A curved squeegee bar carries a 3 mm rubber blade on its front face, and something must press that blade evenly against the bar while letting a cleaner change it by hand. Heights count from the floor and widths from the bar's middle. The blade's outer face follows an arc of 683 mm radius, hollow toward the front, and at each end turns back through 81° round a 32 mm radius; the bar backs it from 20 to 40 mm height. Four M5 thumb screws with 20 mm heads enter the bar at 70 and 285 mm to each side, 29 mm up. It lives in dirty water and detergent, and cleaners' hands touch it. One goes on each of 300 machines a year.

Rubber held only under four screw heads would gape between them, so a continuous band spreads the clamping over the bar's whole face, from 20 to 40 mm height, and round both ends.

I choose stainless 304, 1.5 mm thick. It needs no coating that screw heads would scratch off. It is also thin enough to roll round the ends: the outer fibres stretch 1.5 / (2 × 32.9) = 2.3 %, which this steel takes easily.

The strip is laser cut flat, with its four holes, and then rolled to the blade's outer face. The 5.5 mm holes give the M5 screws some play, which takes up errors in rolling. Polishing on a belt breaks the cut edges, since the strap is handled at each blade change.

CAD program (OpenSCAD, mm):

```openscad
// Front strap.

$fn = 96;

SIDES = [-1, 1];
CLEAR_5 = 5.5;  // clearance hole, ISO 273 medium
BLADE_T = 3;
BAND_T = 1.5;
BAR_Z = [20, 40];
BAR_REAR = [-332, 575];  // apex, radius
BAR_FRONT = [-280, 686];
TIP_X = 327;
FRONT_SCREWS_X = [70, 285];
BAR_SCREW_Z = 29;

// The round tip runs from the front face to the rear face.
hub = [0, BAR_FRONT[0] + BAR_FRONT[1]];
spoke = [TIP_X, -sqrt(pow(BAR_REAR[1], 2) - pow(TIP_X, 2))];
tip = [0, BAR_REAR[0] + BAR_REAR[1]] + spoke;
inward = hub - tip;
tip_r = norm(inward) - BAR_FRONT[1];
tip_start = atan2(inward[1], inward[0]);
tip_end = atan2(spoke[0], -spoke[1]) + asin(tip_r / BAR_REAR[1] / 2);

function reversed(points) = [for (i = [len(points) - 1 : -1 : 0]) points[i]];

function arc(centre, r, from, to, steps) =
    [for (i = [0 : steps])
        let (a = from + (to - from) * i / steps)
        centre + r * [cos(a), sin(a)]];

// The bar's front face with its two round tips, grown by blade and strap: three arcs from left to right.
function front_line(grow) =
    let (
        right = arc(tip, tip_r + grow, tip_start, tip_end, $fn / 2),
        left = [for (p = reversed(right)) [-p[0], p[1]]],
        half = atan2(TIP_X, inward[1]),
        middle = arc(hub, BAR_FRONT[1] - grow, 270 - half, 270 + half, $fn)
    )
    concat(left, [for (i = [1 : len(middle) - 2]) middle[i]], right);

// Holes through the bar's curved front face, grown by blade and strap.
module front_screws(d, grow, xs, depth) {
    for (s = SIDES, x = xs)
        translate([hub[0], hub[1], BAR_SCREW_Z])
            rotate([0, 0, s * asin(x / BAR_FRONT[1])])
                translate([0, -(BAR_FRONT[1] - grow) - depth, 0])
                    rotate([-90, 0, 0])
                        cylinder(d = d, h = depth + 2);
}

module front_strip(grow, t, z0) {
    difference() {
        translate([0, 0, z0])
            linear_extrude(height = BAR_Z[1] - z0)
                polygon(concat(front_line(grow), reversed(front_line(grow + t))));
        front_screws(CLEAR_5, grow + t, FRONT_SCREWS_X, t + 1);
    }
}

front_strip(BLADE_T, BAND_T, BAR_Z[0]);
```
